This is the forward half of the cover round a drone's small jet engine. It must come off forwards while the engine, its hose and its cable stay connected.

Distances run forward from the middle of the engine's mount, radii from the engine's axis.

- The mount's rim, two pads 20 mm wide that reach 22 mm forward, has a 73.2 mm radius and carries the cowl's rear edge. A rear cowl meets it at 0.
- The rim has M4 threads 7 mm forward, 78° to either side of the mount's arm.
- The arm is 26 mm wide. In line with it, a 12 mm cable socket sits at 53 and a 7 mm hose fitting at 75.
- Engine radius is 54; strap ears reach 68.
- The fuselage, beside and below the engine, blocks a straight pull before the cowl is clear of the hose.
- An intake ring, 115 mm outside with a 92 mm spigot, sits on the front face at 150 and pushes back with 70 N.
- Hot engine, 500 km/h airflow.
- 120 a year.

Heat rules out plastic this close to the engine. The shape is round, so soft 3003 aluminium can be spun over one mandrel, a cheap tool for 120 a year.

The rear 25 mm is a straight band, 148 mm across outside, which fits over the mount's rim and clears the strap ears by 5 mm. From there an arc narrows to 116 mm at the front, where a flat face with a 92 mm opening takes the intake ring. The front edge is rounded.

A slot 29 mm wide and 82 mm deep, open to the rear, straddles the arm and passes cable and hose. With two M4 screws out, the cowl slides 24 mm forward off the mount, shifts 8 mm out and 4 mm up, and goes another 60 mm forward, which clears the hose. Over the next 18 mm it moves 6 mm further out and 5 mm higher, then a last 26 mm out and 20 mm up, and goes on forward past the fuselage. Nothing is unplugged.

The wall is 0.8 mm. The intake's 70 N on two screw holes is 70 / (2 × 4 × 0.8) = 11 MPa, so handling matters more than air loads.

CAD program (FreeCAD, mm):

```python
"""Front cowl. z runs aft from its front face, so the middle of the mount is at z = 150; the mount's arm points to -x."""

import math
import FreeCAD as App
import Part
from FreeCAD import Vector

SEAM = 0.15  # on each side of a joint that comes apart
CLEAR_M4 = 4.5
POD_SPAN = 100
POD_RADIUS = 74
COWL = 0.8
COWL_START = 2575
PYLON = 2725
COWL_END = 2880
COWLS = {"front": (PYLON - COWL_START - SEAM, 58, 46), "rear": (COWL_END - PYLON - SEAM, 53, 44)}  # length, radius at the small end, of the mouth
COWL_NOTCHES = {"front": (29, 82, 3), "rear": (29, 23.5, 3)}  # the front cowl slides off past hose and loom
COWL_BAND, COWL_SCREW, COWL_SCREW_ANGLES = 25, 7, (102, 258)


def radial(angle, radius, z):
    way = Vector(math.cos(math.radians(angle)), math.sin(math.radians(angle)), 0)
    return way * radius + Vector(0, 0, z), way


def cowl_outline(which, inset):
    """Half section of the cowl's outside, or of its mandrel: -x is the radius, z runs from the small end."""
    length, small, _ = COWLS[which]
    wide = POD_RADIUS - inset
    band = length - COWL_BAND
    corner = 4 - inset

    # the arc leaves the band along z and ends at the small end
    dx, dz = wide - (small - 0.75 * inset), band - inset
    radius = (dx**2 + dz**2) / (2 * dx)
    centre = Vector(radius - wide, 0, band)

    # the fillet touches the arc from within, and the front face
    drop = band - inset - corner
    reach = math.sqrt((radius - corner) ** 2 - drop**2)
    corner_centre = centre + Vector(-reach, 0, -drop)
    end = -math.atan2(drop, reach)

    def on_circle(middle, r, angle):
        return middle + Vector(-r * math.cos(angle), 0, r * math.sin(angle))

    start = Vector(-wide, 0, band)
    touch = on_circle(centre, radius, end)
    foot = Vector(corner_centre.x, 0, inset)
    arc = Part.Arc(start, on_circle(centre, radius, end / 2), touch).toShape()
    fillet = Part.Arc(touch, on_circle(corner_centre, corner, (end - math.pi / 2) / 2), foot).toShape()
    lines = Part.makePolygon([foot, Vector(0, 0, inset), Vector(0, 0, length), Vector(-wide, 0, length), start])
    return Part.Face(Part.Wire([arc, fillet] + lines.Edges))


def cowl_holes(which):
    return [(radial(angle, POD_RADIUS + 1, COWLS[which][0] + SEAM - COWL_SCREW), CLEAR_M4) for angle in COWL_SCREW_ANGLES]


which = "front"

length, _, mouth = COWLS[which]
width, depth, corner = COWL_NOTCHES[which]

# revolved from -x, so that the notch takes the seam out of the band
cowl = cowl_outline(which, 0).revolve(Vector(0, 0, 0), Vector(0, 0, 1), 360)
cowl = cowl.cut(cowl_outline(which, COWL).revolve(Vector(0, 0, 0), Vector(0, 0, 1), 360))
cowl = cowl.cut(Part.makeCylinder(mouth, length + 2, Vector(0, 0, -1)))

notch = Part.makeBox(POD_SPAN, width, 2 * depth, Vector(-POD_SPAN, -width / 2, length - depth))
notch = notch.makeFillet(corner, [e for e in notch.Edges if e.BoundBox.XLength > POD_SPAN / 2])
cowl = cowl.cut(notch)

for (point, way), diameter in cowl_holes(which):
    cowl = cowl.cut(Part.makeCylinder(diameter / 2, 9, point, way * -1))

result = cowl
Part.show(result)
```
